A 25 mm toothed belt must be kept from wandering off its pulley, and this ring does that on each side, 1,800 a year. It slips over a 35.015 mm journal and fills the 2.5 mm between the end of the teeth, 48.2 mm across, and a bearing whose inner ring is 41 mm across. The belt's back runs at 51.2 mm diameter, everything turns inside a fixed 55 mm bore, and the bearing's outer ring stands still.

The ring has two jobs: guide the belt's edge and space the bearing from the teeth. A rim of 53 mm diameter does the first. It stands 0.9 mm above the belt's back and keeps 1 mm from the fixed bore. Its inner face is bevelled from just outside the teeth, so the belt's edge is led in and does not catch.

A hub of 40 mm diameter does the second. It touches only the bearing's inner ring, and because the rim is 1.5 mm thick, 1 mm stays free in front of the outer ring.

The 35.1 mm bore slides over the journal. Pressing the bearing on clamps the ring in place, so it needs no fastening of its own. I turn it from 6061-T6 bar and part it off in one chucking.

The model, in FreeCAD:

```python
"""Pulley flange. Keeps the belt on the teeth; the bearing's inner ring is pressed up against its hub."""

import FreeCAD as App
import Part
from FreeCAD import Vector

PULLEY_FACE = 26
RIM_D, RIM_T, RIM_BEVEL, RIM_HUB, RIM_BORE = 53, 1.5, (2, 0.5), 40, 35.1  # the pulley's flanges
BEARING_W = 10
PULLEY_END = 25.5
BEARING_IN = PULLEY_END - BEARING_W


def turn(profile):
    """Revolves (radius, z) points about Z."""
    points = [Vector(r, 0, z) for r, z in profile]
    face = Part.Face(Part.makePolygon(points + points[:1]))
    return face.revolve(Vector(0, 0, 0), Vector(0, 0, 1), 360)


RIM_L = BEARING_IN - PULLEY_FACE / 2
RIM_OUTSIDE = [(RIM_D / 2 - RIM_BEVEL[0], 0), (RIM_D / 2, RIM_BEVEL[1]), (RIM_D / 2, RIM_T), (RIM_HUB / 2, RIM_T), (RIM_HUB / 2, RIM_L)]

flange = turn([(RIM_BORE / 2, 0), *RIM_OUTSIDE, (RIM_BORE / 2, RIM_L)])

result = flange
Part.show(result)
```
